The part asked for here joins the magnet ring of an outrunner motor to its shaft and propeller hub. Heights are in mm above the magnet ring's top face.
- Magnet ring: 120 outside, 116.6 bore. The magnets begin 3.1 below its top.
- Propeller hub: its flat underside lies at 12. It is 30 wide and has four M4 screws on a 20 × 20 square.
- Two M6 bolts, 40 each way from the centre, may reach 0.6 below the hub.
- Shaft: a flange 40 across, its top at 8.5, clamps from below with the same four screws. Its pilot is 11.97 in diameter.
- The windings reach height 0, and their heat must get out.
- It turns at up to 3,300 rpm and passes 15 N m. The ring must run true to the shaft.
- Outdoors; 480 a year.

Trueness decides the process. I turn the part from 6061 and cut the ring's spigot, the roof and the 12 mm pilot bore in one chucking, so they share one axis.

The spigot is 116.55 mm across and 3 mm long. It enters the ring with 0.05 mm of play for adhesive and stops just short of the magnets.

The roof is 3.5 mm thick where hub and shaft flange clamp it, and its top falls gently toward the rim. The hub sits on the flat in the middle, 48 mm across. The torque passes through this clamped joint, whose screws have four 4.5 mm holes. Two 6.6 mm holes give the bolts' tips room.

For the heat, twenty windows 6.5 mm high open the wall just above the windings. A 16 mm T-slot cutter makes each with one plunge from the side. It must be ground to 6.5 mm high with a 5 mm neck: at full depth its axis stands only 2.8 mm outside the rim, and a stock cutter, 8 mm high with a neck of about 7 mm, would cut into it. On the inner face they are about 9 mm wide with 8 mm of wall between them, which narrows to 4 mm outside, so the ring stays well tied to the roof.

The part in CadQuery (millimetres):

```python
"""Motor bell. The magnet ring's top face, height 0 in the brief, lies at z = 69."""

import cadquery as cq

MOTOR_D = 120
RING_BORE = 116.6
RING_TOP = 69
BELL_BORE, BELL_ROOF, BELL_RIM, BELL_TOP, BELL_FLAT_D, SPIGOT_L = 113, 77.5, 79.5, 81, 48, 3
VENTS, VENT_Z, VENT_H, VENT_CUTTER, VENT_R = 20, 70.5, 6.5, 16, 62.8
PILOT_D = 12
BLADE_R = 40
HUB_SCREW = 10
CLEAR = {2: 2.4, 2.5: 2.9, 3: 3.4, 4: 4.5, 6: 6.6}
LEAD_IN = 0.5


def turned(*points):
    """Revolves a profile of (diameter, z) about z; a third number chamfers that corner."""
    corners = [(p[0] / 2, p[1]) for p in points]
    profile = cq.Sketch().polygon(corners + corners[:1])
    for d, z, size in (p for p in points if len(p) == 3):
        profile = profile.reset().vertices(cq.selectors.NearestToPointSelector((d / 2, z, 0))).chamfer(size)
    return cq.Workplane("XZ").placeSketch(profile.reset()).revolve(360, (0, 0, 0), (0, 1, 0))


spigot = RING_BORE - 0.05
bell = turned((BELL_BORE, RING_TOP - SPIGOT_L), (spigot, RING_TOP - SPIGOT_L, LEAD_IN), (spigot, RING_TOP), (MOTOR_D, RING_TOP), (MOTOR_D, BELL_RIM, 1),
              (BELL_FLAT_D, BELL_TOP), (PILOT_D, BELL_TOP), (PILOT_D, BELL_ROOF, LEAD_IN), (BELL_BORE, BELL_ROOF))

vents = (
    cq.Workplane("XY", origin=(0, 0, VENT_Z))
    .polarArray(VENT_R, 0, 360, VENTS)
    .circle(VENT_CUTTER / 2)
    .extrude(VENT_H)
)
roof = cq.Workplane("XY", origin=(0, 0, BELL_ROOF))
hub_holes = (
    roof.rarray(2 * HUB_SCREW, 2 * HUB_SCREW, 2, 2)
    .circle(CLEAR[4] / 2)
    .extrude(BELL_TOP - BELL_ROOF)
)
# for the blade bolts' tips
blade_holes = (
    roof.pushPoints([(-BLADE_R, 0), (BLADE_R, 0)])
    .circle(CLEAR[6] / 2)
    .extrude(BELL_TOP - BELL_ROOF)
)

result = bell.cut(vents).cut(hub_holes).cut(blade_holes)
```
